Design the gear that turns a toy robot's drive from the upright motor to its cross shafts, with a 3:1 reduction on each side of it. Distances along its axis are from the motor's centreline, which crosses it at right angles.

- Input: a brass pinion with 8 teeth, module 0.5, 20 degrees, tip radius 2.5 mm and root radius 1.4 mm. It spans 4.7 to 9.2 mm from the gear's axis.
- Output: a 30-tooth acetal gear, module 0.5, on a parallel shaft 10.1 mm away. Its face runs from 4.9 to 7.2 mm.
- It turns freely on a fixed 2 mm steel pin, greased, at about 2,170 rpm.
- Housing faces at -2.1 and +8.1 mm hold it endways.
- Pinion torque is up to 0.8 mN m in normal running, and about 1.5 mN m when the drive's overload clutch clicks.
- 50,000 a year. It should run quietly.

Two 3:1 steps fix the counts: 24 crown teeth for the input and a 10-tooth pinion for the output. At 1.5 mN m the brass pinion puts only 0.75 N on a crown tooth, so a moulded gear is ample. I choose nylon because it runs quietly on brass, and against the acetal gear it makes a pair of unlike plastics.

Crown and pinion are one piece, so no torque passes through a joint. The crown's teeth are only 0.85 mm wide radially, around the 6 mm pitch radius. A crown's tooth spacing grows with radius, and the pinion's does not, so a wider band would not mesh properly.

The disc is 1.25 mm thick and ends at 4 mm, 0.9 mm short of the next gear. The output pinion runs on from there to 8 mm. A 4 mm hub reaches back to -2 mm. That gives a 10 mm long bearing, bored 2.12 mm, with 0.2 mm of end play.

CAD program (build123d, mm):

```python
"""Crown gear."""

from math import acos, cos, degrees, hypot, radians, sin, tan
from build123d import *

def step(start, distance, angle):
    return start[0] + distance * cos(radians(angle)), start[1] + distance * sin(radians(angle))


DRAFT = 0.6
MODULE = 0.5
BACKLASH = 0.1
Z_CROWN = 24
Z_PINION = 10
RUN_D = 2.12
CROWN_X = (-2, 2.75, 4, 8)
CUT = Mode.SUBTRACT
AXES = {"x": lambda u, v, w: Vector(w, u, v), "y": lambda u, v, w: Vector(u, w, v), "z": lambda u, v, w: Vector(u, v, w)}


def lean(angle):
    return tan(radians(angle))


def normals(corners):
    """The inward normal of the side that follows each corner."""
    sides = list(zip(corners, corners[1:] + corners[:1]))
    way = 1 if sum(a[0] * b[1] - a[1] * b[0] for a, b in sides) > 0 else -1
    return [Vector(a[1] - b[1], b[0] - a[0]).normalized() * way for a, b in sides], way


def inset(corners, by):
    """The outline moved inward by one distance, or by one for each side."""
    by = by if isinstance(by, list) else [by] * len(corners)
    inward, way = normals(corners)
    moved = []
    for k, (u, v, r) in enumerate(corners):
        m, n, a, b = inward[k - 1], inward[k], by[k - 1], by[k]
        bend = m.X * n.Y - m.Y * n.X
        shift = n * (a + b) / 2 if r is None else Vector(a * n.Y - b * m.Y, b * m.X - a * n.X) / bend
        moved.append((u + shift.X, v + shift.Y, r and max(r - (a + b) / 2 * (1 if bend * way > 0 else -1), 0.25)))
    return moved


def outline(corners, place):
    """A closed wire with rounded corners; a radius of None is as large as its sides allow."""
    points, count = [Vector(u, v) for u, v, _ in corners], len(corners)
    sides = [points[(k + 1) % count] - points[k] for k in range(count)]
    half = [tan(radians(sides[k - 1].get_angle(sides[k])) / 2) for k in range(count)]
    wish = [(r or 0) * h for (_, _, r), h in zip(corners, half)]
    fits = [min(1, 0.98 * sides[k].length / (wish[k] + wish[(k + 1) % count] + 1e-9)) for k in range(count)]
    legs = [wish[k] * min(fits[k - 1], fits[k]) for k in range(count)]
    legs = [0.8 * min(sides[k - 1].length - legs[k - 1], sides[k].length - legs[(k + 1) % count]) if corners[k][2] is None else legs[k] for k in range(count)]
    ways, edges = [s.normalized() for s in sides], []
    at = lambda p: place(p.X, p.Y)
    for k, p in enumerate(points):
        if legs[k]:
            crown = p + (ways[k] - ways[k - 1]).normalized() * legs[k] * (hypot(1, half[k]) - 1) / half[k]
            edges.append(Edge.make_three_point_arc(at(p - ways[k - 1] * legs[k]), at(crown), at(p + ways[k] * legs[k])))
        edges.append(Edge.make_line(at(p + ways[k] * legs[k]), at(points[(k + 1) % count] - ways[k] * legs[(k + 1) % count])))
    return Wire(edges)


def tiers(axis, corners, levels):
    """An outline carried along an axis through (level, inset) pairs."""
    return Solid.make_loft([outline(inset(corners, by), lambda u, v: AXES[axis](u, v, w)) for w, by in levels], ruled=True)


def slab(axis, corners, a, b, draft=0):
    """An outline at level a, extruded to level b, leaning in by draft."""
    if draft:
        return tiers(axis, corners, [(a, 0), (b, abs(b - a) * lean(draft))])
    return Solid.extrude(Face(outline(corners, lambda u, v: AXES[axis](u, v, a))), AXES[axis](0, 0, b - a))


def rod(axis, at, d, a, b, draft=0):
    """A cylinder of diameter d at level a, leaning in by draft toward level b."""
    base, length = Plane(AXES[axis](*at, a), z_dir=AXES[axis](0, 0, b - a)), abs(b - a)
    return Solid.make_cone(d / 2, d / 2 - length * lean(draft), length, base) if draft else Solid.make_cylinder(d / 2, length, base)


def turned(axis, profile, at=(0, 0)):
    """A profile of (radius, level) or (radius, level, corner radius), revolved."""
    section = Face(outline([(*p, 0)[:3] for p in profile], lambda r, w: AXES[axis](at[0] + r, at[1], w)))
    return Solid.revolve(section, 360, Axis(AXES[axis](*at, 0), AXES[axis](0, 0, 1)))


def bore(d, low, top, at=(0, 0)):
    """A bore with a lead-in at both ends. A long one has draft on both sides of a straight middle."""
    r, mid, half = d / 2, (low + top) / 2, (top - low) / 2
    mouth = r + max(half - 3.1, 0) * lean(DRAFT)
    side = [(r, 2.8)] * (half > 3.1) + [(mouth, half - 0.3), (mouth + 0.2, half), (0, half)]
    return turned("z", [(u, mid - w) for u, w in side[::-1]] + [(u, mid + w) for u, w in side], at)


def teeth(count, backlash=BACKLASH):
    """An involute gear's outline, 20 degrees; a tooth points along +x."""
    pitch = MODULE * count / 2
    base, tip, root = pitch * cos(radians(20)), pitch + MODULE, pitch - 1.25 * MODULE
    involute = lambda r: degrees(tan(a := acos(min(base / r, 1))) - a)
    half = lambda r: 90 / count - degrees(backlash / 2 / pitch) + involute(pitch) - involute(r)
    start, edges = max(base, root), []
    for k in range(count):
        at = lambda r, way, tooth=k: (*step((0, 0), r, 360 * tooth / count + way * half(r)), 0)
        flank = [start, (start + tip) / 2, tip]
        edges += [Edge.make_line(at(root, -1), at(start, -1))] if start > root else []
        edges += [Edge.make_three_point_arc(*(at(r, -1) for r in flank)), Edge.make_line(at(tip, -1), at(tip, 1)), Edge.make_three_point_arc(*(at(r, 1) for r in flank[::-1]))]
        edges += [Edge.make_line(at(start, 1), at(root, 1))] if start > root else []
        edges.append(Edge.make_line(at(root, 1), at(root, -1, k + 1)))
    return Face(Wire(edges))


hub, disc, pinion, end = CROWN_X
r, tip = MODULE * Z_CROWN / 2, disc - 2.25 * MODULE
with BuildPart() as part:
    add(rod("z", (0, 0), 2 * r + 1.2, disc, pinion))
    add(rod("z", (0, 0), 4, disc, hub, DRAFT))
    extrude(Pos(0, 0, pinion) * teeth(Z_PINION), amount=end - pinion)
    tooth = slab("x", [(-0.54, disc, 0), (0.54, disc, 0), (0.12, tip, 0), (-0.12, tip, 0)], r - 0.3, r + 0.55)
    with PolarLocations(0, Z_CROWN):
        add(tooth)
    add(bore(RUN_D, hub, end), mode=CUT)

result = part.part
```
